- Closes the rear of a bench vacuum pump's case, holds the mains inlet and passes cooling air, an estimated 2.5 l/s.
- Datum: case end face; x outward, y from the middle, z from the bench; mm.
- Case: 90 wide, z = 10 to 114, corners R2.5. Ports for 2.9 tapping screws at y = ±38.5, z = 26.5 and 96.
- Inlet: IEC C14, snaps into a flat panel 2 thick, opening 32 wide × 27.5 high, centred at z = 28.5. Flange 36 × 31. Plugging in takes 30 N.
- The head's panel ends at x = 4.5, underside z = 108.5, and needs support within y = ±24. Drips leave it at y = ±33 to ±36.5 and must miss the inlet.
- Reach: x = 32, flange included.
- No 12 mm finger may enter, and no flame may spread.
- Wiped with water or 70% ethanol.
- 5,000 a year.

Air must pass this cap, while fingers stay out and drips stay off the inlet. One moulding in PC-ABS V0, a flame-retardant grade, gives louvres, bosses and panel together. Its resistance to ethanol round the screws is to be tested.

- **Inlet:** the front bows on a 125 mm radius, so I sink a flat 39 mm wide into it. The 36 mm flange then seats all round. The panel there is 2 mm thick for the snaps; most other walls are about 2.2 mm.
- **Air:** louvres cross a round vent about 62 mm wide. Their gaps narrow to less than 6.4 mm, about half a finger. They widen outward, so the mould's blades draw out. Two upright ribs shorten the louvres' span.
- **Head panel:** a 40 mm ledge rises at 2° and wedges the panel's end up against the cover.
- **Drips:** the corners beside the ledge stay open. Two 5 mm notches in the lower rim let water out 14.5 mm to the side of the inlet's opening.

The model, in FreeCAD:

```python
"""Rear cap."""

import math
import FreeCAD as App
import Part
from FreeCAD import Vector

CASE_W = 90
CASE_R = 2.5
BOTTOM = 10
TOP = 114
SCREW_PORT_Y, SCREW_PORT_Z = 38.5, (26.5, 96)  # the upper cap screws lie between two louvres
CAP_D, BOW_R, CAP_WALL, CAP_SEAT = 13, 125, 2.2, 2
GAP_Z, GAP_PITCH, GAP_H, GAP_DEPTH, GAPS = 45.8, 8.4, 5.6, 3.2, 8  # between the louvres
NOSE_R, VENT_Z, VENT_R, VENT_RIB_Y = 1.4, 75, 31, 15
PAD_X, PANEL = 11.3, 2  # sunken flat for the inlet
INLET_Z, INLET_CUT = 28.5, (32, 27.5)  # IEC 60320 C14 with fuse
GUTTER_H = 5.5
GUTTER_END = 4.5
DRAIN_Y, DRAIN = 33, (2.5, 5)  # notches in a cap's lower rim


def outline(x, width, low, high, r):
    """An upright rectangle across x, centred on y = 0, with corners of radius r."""
    w = width / 2
    if r == 0:
        corners = [(-w, low), (w, low), (w, high), (-w, high), (-w, low)]
        return Part.makePolygon([Vector(x, y, z) for y, z in corners])
    centres = [(w - r, low + r), (w - r, high - r), (r - w, high - r), (r - w, low + r)]
    arcs = []
    for k, (y, z) in enumerate(centres):
        angles = [math.radians(90 * k + a) for a in (-90, -45, 0)]
        arcs.append([Vector(x, y + r * math.cos(a), z + r * math.sin(a)) for a in angles])
    edges = []
    for k, arc in enumerate(arcs):
        edges.append(Part.LineSegment(arcs[k - 1][2], arc[0]).toShape())
        edges.append(Part.Arc(*arc).toShape())
    return Part.Wire(edges)


def block(x, length, width, low, high, r=0, taper=0):
    """A rectangular block along +x that narrows by the taper angle on all sides."""
    inset = length * math.tan(math.radians(taper))
    start = outline(x, width, low, high, r)
    end = outline(x + length, width - 2 * inset, low + inset, high - inset, r - inset if r else 0)
    return Part.makeLoft([start, end], True, True)


def prism(points, direction):
    """A closed polygon, extruded."""
    return Part.Face(Part.makePolygon(points + points[:1])).extrude(direction)


def cone(r1, r2, x, y, z, turn=0):
    """A cone along +x with its seam at the bottom, or turned about its axis."""
    shape = Part.makeCone(r1, r2, CAP_D)
    rotation = App.Rotation(Vector(1, 0, 0), turn) * App.Rotation(Vector(0, 1, 0), 90)
    shape.Placement = App.Placement(Vector(x, y, z), rotation)
    return shape


def bow(inset):
    """The upright cylinder that lies inset behind a cap's bowed front."""
    centre = Vector(CAP_D - BOW_R, 0, 0)
    return Part.makeCylinder(BOW_R - inset, 2 * TOP, centre).rotated(centre, Vector(0, 0, 1), 180)


def cap_room(pad_w, pad_top):
    """The hollow back of an end cap."""
    low, high = BOTTOM + CAP_WALL, TOP - CAP_WALL
    panel_top, band = GAP_Z - GAP_H / 2 - CAP_WALL, GAP_Z + (GAPS - 1) * GAP_PITCH + GAP_H / 2 + CAP_WALL
    room = block(0, CAP_D, CASE_W - 2 * CAP_WALL, low, high, 1, taper=1)
    room = room.common(bow(CAP_WALL))

    # the wall behind the louvres lies further in
    points = [(0, panel_top + 0.3), (CAP_D, panel_top), (CAP_D, band), (0, band - 0.3)]
    wall = prism([Vector(x, -CASE_W / 2, z) for x, z in points], Vector(0, CASE_W, 0))
    room = room.cut(wall.cut(bow(GAP_DEPTH + CAP_WALL)))

    # flat behind the pad
    room = room.fuse(block(0, PAD_X - PANEL, pad_w - 2 * CAP_WALL, low, pad_top - CAP_WALL, taper=1))
    width = pad_w + 2 * CAP_WALL
    room = room.cut(Part.makeBox(CAP_D, width, pad_top + 2 * CAP_WALL, Vector(PAD_X - PANEL, -width / 2, 0)))

    for y in (-SCREW_PORT_Y, SCREW_PORT_Y):
        for z in SCREW_PORT_Z:
            room = room.cut(cone(5, 5.2, 0, y, z, turn=math.copysign(90, y)))  # screw bosses

    # a sloping ledge wedges the end of the head's panel up against the cover
    ledge = TOP - GUTTER_H - GUTTER_END * math.tan(math.radians(2))
    room = room.cut(block(0, CAP_D, 40, ledge - 1.3, ledge, taper=-2))

    for y in (-DRAIN_Y, DRAIN_Y):
        room = room.fuse(Part.makeBox(*DRAIN, CAP_WALL + 2, Vector(0, y - DRAIN[1] / 2, BOTTOM - 1)))
    return room


def end_cap(pad_w, pad_top, cut, cut_z):
    """Origin on the bench below the case's end face, +x outward."""
    gaps = []
    for k in range(GAPS):
        z = GAP_Z + k * GAP_PITCH
        points = [(0, -GAP_H / 2), (14, -GAP_H / 2 - 0.4), (14, GAP_H / 2 + 0.4), (0, GAP_H / 2)]
        gaps.append(prism([Vector(x, -CASE_W, z + dz) for x, dz in points], Vector(0, 2 * CASE_W, 0)))

    cap = block(0, CAP_D + 1, CASE_W, BOTTOM, TOP, CASE_R, taper=1)
    cap = cap.common(bow(0))
    front = max(cap.Faces, key=lambda f: f.CenterOfMass.x)
    cap = cap.makeFillet(2, front.Edges)

    for y in (-SCREW_PORT_Y, SCREW_PORT_Y):
        for z in SCREW_PORT_Z:
            cap = cap.cut(cone(3.2, 3.5, CAP_SEAT, y, z))
            cap = cap.cut(Part.makeCylinder(1.7, CAP_SEAT, Vector(0, y, z), Vector(1, 0, 0)))
    for gap in gaps:
        cap = cap.cut(gap.cut(bow(GAP_DEPTH)))

    # the louvres' round noses
    x, top = CAP_D - NOSE_R - 0.02, GAP_Z + (GAPS - 1) * GAP_PITCH
    last = Vector(x, 0, GAP_Z)
    edges = []
    for k in range(GAPS - 1):
        z = GAP_Z + (k + 0.5) * GAP_PITCH
        start, end = Vector(x, 0, z - NOSE_R), Vector(x, 0, z + NOSE_R)
        edges.append(Part.LineSegment(last, start).toShape())
        edges.append(Part.Arc(start, Vector(x + NOSE_R, 0, z), end).toShape())
        last = end
    for point in (Vector(x, 0, top), Vector(x + 3, 0, top), Vector(x + 3, 0, GAP_Z), Vector(x, 0, GAP_Z)):
        edges.append(Part.LineSegment(last, point).toShape())
        last = point
    centre = Vector(CAP_D - BOW_R, 0, 0)
    noses = Part.Face(Part.Wire(edges)).revolve(centre, Vector(0, 0, 1), 360)
    cap = cap.cut(noses.rotated(centre, Vector(0, 0, 1), 180))

    cap = cap.fuse(block(PAD_X - 4, 4, pad_w, pad_top - 20, pad_top, 2, taper=1))
    cap = cap.cut(block(PAD_X, 3, pad_w, -pad_top, pad_top, 3, taper=-3))

    # round vent, crossed by the louvres and two ribs
    vent = cone(VENT_R, VENT_R + 0.5, 0, 0, VENT_Z)
    ribs = []
    for y in (-VENT_RIB_Y, VENT_RIB_Y):
        points = [(0, -1.3), (14, -0.9), (14, 0.9), (0, 1.3)]
        ribs.append(prism([Vector(x, y + dy, 0) for x, dy in points], Vector(0, 0, TOP)))
    for gap in gaps[1:]:
        cap = cap.cut(vent.common(gap).cut(ribs[0]).cut(ribs[1]))

    cap = cap.cut(cap_room(pad_w, pad_top))
    cap = cap.cut(Part.makeBox(2 * PANEL, *cut, Vector(PAD_X - PANEL, -cut[0] / 2, cut_z - cut[1] / 2)))
    return cap.removeSplitter()


REAR_PAD = (39, 47)

result = end_cap(*REAR_PAD, INLET_CUT, INLET_Z)
Part.show(result)
```
